Inside a robot arm, cable harnesses have to be tied at a fixed point that stands off a flat mounting face, and one design should serve three places in each arm, 1,500 a year. Measured from the mounting face and from an upright plane square to it, two M4 threads lie 33 mm from the plane and 12 mm apart; on the plane's other side a harness up to 18 mm thick runs upright against it and is held by a cable tie 62 mm above the face, pulling sideways with up to 10 N. In one of the places it carries two battery cells instead, 14.5 mm in diameter and 50 mm long, strapped side by side against the same plane from 6 mm above the face, in dry, slightly dusty air.

A foot for the screws and an upright tongue for the tie make an L, so this is one laser-cut blank with one bend. I take DC01 sheet, 1.5 mm thick and zinc plated. At the bend, 10 N on a 62 mm lever gives 620 N mm over 24 × 1.5²/6 = 9 mm³, or 69 MPa, and 110 MPa across the holes, which mild sheet bears.

The tongue is 24 mm wide and 70 mm high, so it backs the cells over their whole length. At 62 mm each edge has a notch 2 mm deep and 6 mm long, which stops the tie from sliding and leaves 8 mm of tongue above its middle. The two 4.5 mm holes sit 6 mm from the foot's end and 6 mm from its sides. The bend's inner radius equals the sheet's thickness, and the free corners are rounded to 2 mm, as cables and hands pass them.

The model, in CadQuery:

```python
"""Long cable bracket."""

import cadquery as cq

CLEARANCE = {3: 3.4, 4: 4.5, 5: 5.5, 6: 6.6, 8: 9, 10: 11}

SHEET, BRACKET_WIDTH, TIE_FROM_END = 1.5, 24, 8
LONG_BRACKET = (33, 70, BRACKET_WIDTH)


def make_cable_bracket(size):
    half, tie = size[2] / 2, size[1] - TIE_FROM_END
    bracket = (
        cq.Workplane("XZ")
        .polyline([(0, 0), (size[0] + 6, 0), (size[0] + 6, SHEET), (SHEET, SHEET), (SHEET, size[1]), (0, size[1])])
        .close()
        .extrude(half, both=True)
        .edges(cq.selectors.NearestToPointSelector((SHEET, 0, SHEET)))
        .fillet(SHEET)
        .edges(cq.selectors.NearestToPointSelector((0, 0, 0)))
        .fillet(2 * SHEET)
        .edges("(|Z and >X) or (|X and >Z)")
        .fillet(2)
    )
    tie_notches = (
        cq.Workplane("YZ")
        .pushPoints([(-half, tie), (half, tie)])
        .rect(4, 6)
        .extrude(SHEET)
        .edges("|X")
        .fillet(1)
    )
    screw_holes = (
        cq.Workplane("XY")
        .pushPoints([(size[0], -half / 2), (size[0], half / 2)])
        .circle(CLEARANCE[4] / 2)
        .extrude(SHEET)
    )
    return bracket.cut(tie_notches).cut(screw_holes)


result = make_cable_bracket(LONG_BRACKET)
```
